Nitrogen enters a vacuum tool's gas line through a screwed connector. A short tube turns that connector toward the user's supply hose.

- Datum: the tube's first end. The second end lies 27.6 mm ahead and 8.6 mm aside, and points 34.3° away from the first direction.
- Both ends butt against fittings 6 mm outside and 4 mm inside. A welding head needs straight tube beside each joint.
- Clean, dry nitrogen at 3 bar; nothing may shed particles into it.
- While the hose is being connected, 10 N may push sideways on the connector's face, 28 mm beyond the second end.
- Room air outside.
- One per tool, 100 tools a year.

Bought weld elbows turn 90°, and this corner needs 34.3°. A single bend in a piece of tube gives the angle, with no seam beyond the two at its ends.

The fittings set 6 mm outside and 4 mm inside, so the wall is 1 mm and the bore runs through without a step. I use 316L, which welds cleanly and suits pure gas.

A bend radius of 12 mm, twice the tube's diameter, takes up only 3.7 mm of each leg. Some 11 mm stay straight at both ends for the welding head.

Pressure hardly matters: 0.3 × 4 / (2 × 1) = 0.6 MPa. The push on the connector counts for more. Its face is 56 mm from the tube's first end, so 10 N gives 560 N mm; over a section modulus of 17 mm³ that is 33 MPa, well below the 170 MPa at which 316L yields.

The part in build123d (millimetres):

```python
"""Inlet tube."""

import math
from collections import defaultdict, namedtuple
from build123d import *

X, Y, Z = Vector(1, 0, 0), Vector(0, 1, 0), Vector(0, 0, 1)
SIDES = (1, -1)
FRONT_Z = 22
PUMP_Y, PUMP_Z, VENT_Z = 186, 491, 630
WELL_BACK_Z = 271
PURGE_X, PURGE_Y = -314, -61
PLATE_HALF = 146
PLATE_T = 10
DRIVE_X = -382
PIPE_D = 40
PIPE_BEND = 60
PIPE_X = -320
FLANGE_T = 10
TUBE_D, TUBE_WALL = 6, 1
TUBE_BEND = 12
LEG = 10.4
FLANGE_STUB = 7
GLAND_L = 19
SEAL_GASKET_T = 0.7
MALE_L = 28
BLEED_L = 51
FILTER_L = 71
FILTER_BEND = 22
RISER_ARM = 90
RISER_LEGS = (58, 30)
SUPPLY_LEAN, VALVE_LEAN, STUB_LEAN = -4, 11, 24  # degrees from +z toward +y
STUB_X = (-195, -145, -95)
GAUGE_ROUND = 52
GAUGE_DIP = 20
MANIFOLD_SWING = 10
MANIFOLD_RISE = 15
MANIFOLD_LEGS = (14, 22)
PURGE_SWING = 40
SWITCH_SWING = 45
SWITCH_STUB_X, SWITCH_LEGS = -170, (20, 50)
VALVE_L = 44
METERING_L = 36
REGULATOR = 46
REGULATOR_H = 54
PANEL_DEEP = 1
REGULATOR_LINE = -17
REGULATOR_OUTLET = 13
REGULATOR_LID_T = 8
STUB_L = 11
LID_SOCKET = 4
GAUGE_PORT_Z = 41
FLOW_TOP = 86
FLOW_INLET_L = 18
P_CLIP_IN = 6
GAUGE_CLIPS_X = -280


def sin(degrees):
    return math.sin(math.radians(degrees))


def cos(degrees):
    return math.cos(math.radians(degrees))


def between(a, b, degrees):
    """The direction so many degrees from a toward b."""
    return a * cos(degrees) + b * sin(degrees)


def aim(at, way, side=None):
    """A place whose z points along way and whose x points to side."""
    way = Vector(way).normalized()
    side = side or (Y if abs(way.X) > 0.9 else X)
    return Location(Plane(at, x_dir=side - way * side.dot(way), z_dir=way))


VENT_PORT = aim((0, 0, VENT_Z), -X)
PURGE_PORT = Pos(PURGE_X, PURGE_Y, WELL_BACK_Z) * Rot(0, 0, 45)
P_CLIPS = {  # the piece and its screw's place, with the bundle along x and the loop toward y
    **{f"gauge clip {k}": ("Pair clip", aim((GAUGE_CLIPS_X, side * (PLATE_HALF - P_CLIP_IN), FRONT_Z - PLATE_T), -Z, -Y)) for k, side in enumerate((1, 0, -1), 1)},
    "sensors clip": ("Pair clip", aim((-140, PLATE_HALF - P_CLIP_IN, FRONT_Z - PLATE_T), -Z, -X)),
    "control clip": ("Cable clip", aim((-350, PLATE_HALF - P_CLIP_IN, FRONT_Z - PLATE_T), -Z, -X)),
    "door air clip": ("Cable clip", aim((-436, PLATE_HALF, 7), Y, -between(X, Z, 45))),
    "motor clip": ("Motor lead clip", aim((DRIVE_X, 334, 64), X, -Z)),
}
REGULATOR_PORTS = [aim((REGULATOR_LINE, 0, 0), -Z), *(aim((side * (REGULATOR / 2 - PANEL_DEEP), 0, z), X * side)
                                                      for side, z in ((-1, REGULATOR_OUTLET), (1, GAUGE_PORT_Z)))]  # on its body: bleed, outlet, gauge
FITTED = defaultdict(list)  # piece: its places
WELDS = []  # orbital and TIG welds
BENT = {}  # bent tube: its corners, from its first end
Weldment = namedtuple("Weldment", "way gasket steps")
WELDMENTS = {}


def xyz(point):
    return [round(v, 4) for v in Vector(point)]


def put(copies, way=None, travel=40):
    """A step of the assembly: one copy or several, and the side they come from."""
    step = {"put": [copies] if isinstance(copies, str) else list(copies)}
    return step if way is None else {**step, "from": xyz(way), "travel": travel}


def fit(piece, place):
    FITTED[piece].append(place)
    return f"{piece}-{len(FITTED[piece])}"


class GasLine:
    """The open end of a line: each call welds or screws the next piece to it and moves on."""

    def __init__(self, at, way, last, weldment, heavy=False):
        self.at, self.way, self.last, self.weldment, self.heavy = Vector(at), way, last, weldment, heavy

    def sized(self, piece):
        return "Heavy " + piece.lower() if self.heavy else piece

    def weld(self, piece, length, side=None, *rest_of_unit):
        place = aim(self.at, self.way, side)
        unit = [fit(name, place) for name in (piece, *rest_of_unit)]
        WELDS.append([unit[0], self.last, "weld"])
        WELDMENTS[self.weldment].steps.append(put(unit, self.way, 15))
        self.at, self.last, self.place = self.at + self.way * length, unit[0], place
        return self

    def tube(self, length):
        return self.weld(self.sized(f"Gas tube {length}"), length)

    def bent(self, piece, *points):
        """A tube through these corners to the last point; the first lies straight ahead."""
        self.weld(piece, 0, points[1] - points[0])
        BENT[piece] = [Vector(), *((self.place.inverse() * Pos(p)).position for p in points)]
        self.at, self.way = points[-1], (points[-1] - points[-2]).normalized()
        return self

    def elbow(self, way):
        self.weld(self.sized("Weld elbow"), LEG, way)
        self.at, self.way = self.at + way * LEG, way
        return self

    def tee(self, way):
        """Gives the branch."""
        self.weld(self.sized("Weld tee"), 2 * LEG, way)
        return GasLine(self.at + (way - self.way) * LEG, way, self.last, self.weldment, self.heavy)

    def seal(self, gasket="Face seal gasket"):
        self.gasket = fit(gasket, aim(self.at, self.way))
        self.at += self.way * SEAL_GASKET_T
        return self

    def cross(self, way):
        """Gives both branches."""
        self.weld("Weld cross", 2 * LEG, way)
        return [GasLine(self.at + (way * side - self.way) * LEG, way * side, self.last, self.weldment) for side in SIDES]

    def valve(self, body, length, stem, flow=1):
        """flow: -1 where the gas comes from the line's open end."""
        self.weld(body, length)
        FITTED[body][-1] = aim(self.at - self.way * length / 2, stem, self.way * flow)
        return self

    def flow_switch(self, side):
        """Comes up to its outlet and goes on from its inlet."""
        home = aim(self.female().at, self.way, side)
        self.screw_on("flow switch", FLOW_TOP + FLOW_INLET_L, side, "Flow switch body")
        self.last, self.weldment = fit("Flow switch inlet", home), "door purge valve"
        WELDMENTS[self.weldment] = Weldment(self.way, None, [put(self.last)])
        return self

    def regulator(self, side):
        """Comes up to its bleed outlet and goes on from its lid; gives the main outlet."""
        self.weld("Regulator body", 0)
        FITTED["Regulator body"][-1] = home = aim(self.at - side * REGULATOR_LINE, self.way, side)
        outlet = GasLine((home * REGULATOR_PORTS[1]).position, -side, self.last, self.weldment).weld("Weld stub", STUB_L)
        self.last, self.weldment, self.heavy = fit("Regulator lid", home * Pos(0, 0, REGULATOR_H)), "regulator lid", False
        WELDMENTS[self.weldment] = Weldment(self.way, None, [put(self.last)])
        self.at += self.way * (REGULATOR_H + REGULATOR_LID_T - LID_SOCKET)
        return outlet

    def female(self, gasket="Face seal gasket"):
        return self.weld(self.sized("Face seal gland"), GLAND_L, None, self.sized("Face seal nut")).seal(gasket)

    def male(self, piece="Face seal male"):
        self.weld(self.sized(piece), MALE_L)
        FITTED[self.sized(piece)][-1] = aim(self.at, -self.way)
        return self

    def screw_on(self, name, length, side, *unit):
        """Begins a new weldment, or puts a whole instrument, on the gasket just laid."""
        first = [fit(piece, aim(self.at, self.way, side)) for piece in unit]
        WELDMENTS[name] = Weldment(self.way, self.gasket, [put(first)])
        self.at, self.last, self.weldment = self.at + self.way * length, first[0], name
        return self

    def union(self, name, gasket="Face seal gasket"):
        return self.female(gasket).screw_on(name, MALE_L, None, self.sized("Face seal male"))

    def capped(self, name):
        self.male().seal().screw_on(name, 0, None, "Face seal cap")

    def plugged(self, name):
        self.female().screw_on(name, 0, None, "Face seal plug")


def gas_inlet(name, port):
    way = Plane(port).z_dir
    flange, diffuser = fit("Gas flange", port), fit("Diffuser", port)
    WELDMENTS[name] = Weldment(way, None, [put(flange), put(diffuser, -way)])
    return GasLine(port.position + way * (FLANGE_T + FLANGE_STUB), way, flange, name, heavy=True)


for number, pipe in ((1, "Far pump line"), (2, "Near pump line")):
    WELDS += [[f"{pipe}-1", f"Pump flange-{number}", "weld"], [f"KF40 flange-{number}", f"{pipe}-1", "weld"]]
    WELDMENTS[pipe.lower()] = Weldment(-X, None, [put(f"Pump flange-{number}"), put(f"{pipe}-1", -X), put(f"KF40 flange-{number}", Y * -SIDES[number - 1])])
SUPPLY_UP, VALVE_UP, STUB_UP = (between(Z, Y, lean) for lean in (SUPPLY_LEAN, VALVE_LEAN, STUB_LEAN))
SUPPLY_ACROSS, VALVE_ACROSS, STUB_ACROSS = (way.cross(X) for way in (SUPPLY_UP, VALVE_UP, STUB_UP))
line = gas_inlet("purge inlet", PURGE_PORT).elbow(-X).union("bleed elbow", "Orifice gasket").elbow(SUPPLY_UP).female("Filter gasket")
vent = line.screw_on("regulator stick", BLEED_L, SUPPLY_ACROSS, "Bleed block").regulator(SUPPLY_ACROSS)
line.tube(70).union("supply arm").tube(30).elbow(between(SUPPLY_ACROSS, X, 6)).tube(110).union("supply end")
vent.tee(X).tube(90).elbow(VALVE_UP).tube(165).capped("tap cap")
corner = vent.at + vent.way * FILTER_BEND
vent.bent("Filter bend", corner, corner - VALVE_UP * FILTER_BEND).female().screw_on("filter", FILTER_L, None, "Gas filter").seal()
vent.screw_on("valve stick", GLAND_L, None, "Face seal gland", "Face seal nut")
FITTED["Face seal gland"][-1] = FITTED["Face seal nut"][-1] = aim(vent.at, VALVE_UP)
vent.elbow(X).tube(165).elbow(VALVE_UP).tube(12).tee(-X).plugged("filtered tap plug")
vent.tube(12).valve("Metering valve body", METERING_L, -VALVE_ACROSS).valve("Vent valve body", VALVE_L, between(-VALVE_ACROSS, X, 35))
PURGE_WAY, SWITCH_WAY = (between(VALVE_ACROSS, -X, swing) for swing in (PURGE_SWING, SWITCH_SWING))
vent.union("vent riser")
line = gas_inlet("vent inlet", VENT_PORT).tube(12).union("first tap")
line.tee(Y).capped("first tap cap")
line.tube(12).union("second tap")
line.tee(Y).capped("second tap cap")
riser_top = line.at - X * (MALE_L + LEG) - Y * (RISER_ARM + 2 * LEG) - Z * LEG
vent.bent("Riser tube", vent.at + VALVE_UP * RISER_LEGS[0], riser_top - Z * RISER_LEGS[1], riser_top).elbow(Y).tube(RISER_ARM).elbow(X).male()
GAUGE_OUT = between(-Y, -X, GAUGE_ROUND)
STUBS = [*((Vector(x, -PUMP_Y, PUMP_Z), STUB_UP) for x in STUB_X),
         (Vector(PIPE_X + PIPE_BEND, PIPE_BEND - PUMP_Y, PUMP_Z) + GAUGE_OUT * PIPE_BEND, between(GAUGE_OUT, -Z, GAUGE_DIP)),
         (Vector(SWITCH_STUB_X, -PUMP_Y, PUMP_Z), VALVE_ACROSS)]
line, relief, spare, gauge, room = (GasLine(at + way * (PIPE_D / 2 - 3), way, "Near pump line-1", "near pump line") for at, way in STUBS)
corner = room.at + room.way * SWITCH_LEGS[0]
room.bent("Switch bend", corner, corner + SWITCH_WAY * SWITCH_LEGS[1]).female()
room.screw_on("atmosphere switch", 0, VALVE_UP.cross(SWITCH_WAY), "Atmosphere switch body", "Atmosphere switch cap")
level = between(-X, STUB_ACROSS, MANIFOLD_SWING)
MANIFOLD_WAY = between(level, STUB_UP, MANIFOLD_RISE)
corner = line.tube(20).union("manifold bend").at + STUB_UP * MANIFOLD_LEGS[0]
line.bent("Manifold bend", corner, corner + MANIFOLD_WAY * MANIFOLD_LEGS[1]).union("gauge manifold").tube(12)
line.tube(12).plugged("leak test plug")
CLIPS = {name: fit(*clip) for name, clip in P_CLIPS.items()}
d = TUBE_D
wall = TUBE_WALL
radius = TUBE_BEND
points = BENT["Inlet tube"]  # not entered above: first set BENT["Inlet tube"] = [(0, 0, 0), (0, 0, 15), (8.598, 0, 27.595)], from the first end, with z ahead and x aside

with BuildPart() as tube:
    with BuildLine():
        FilletPolyline(*points, radius=radius)
    with BuildSketch():
        Circle(d / 2)
        Circle(d / 2 - wall, mode=Mode.SUBTRACT)
    sweep()

result = tube.part
```
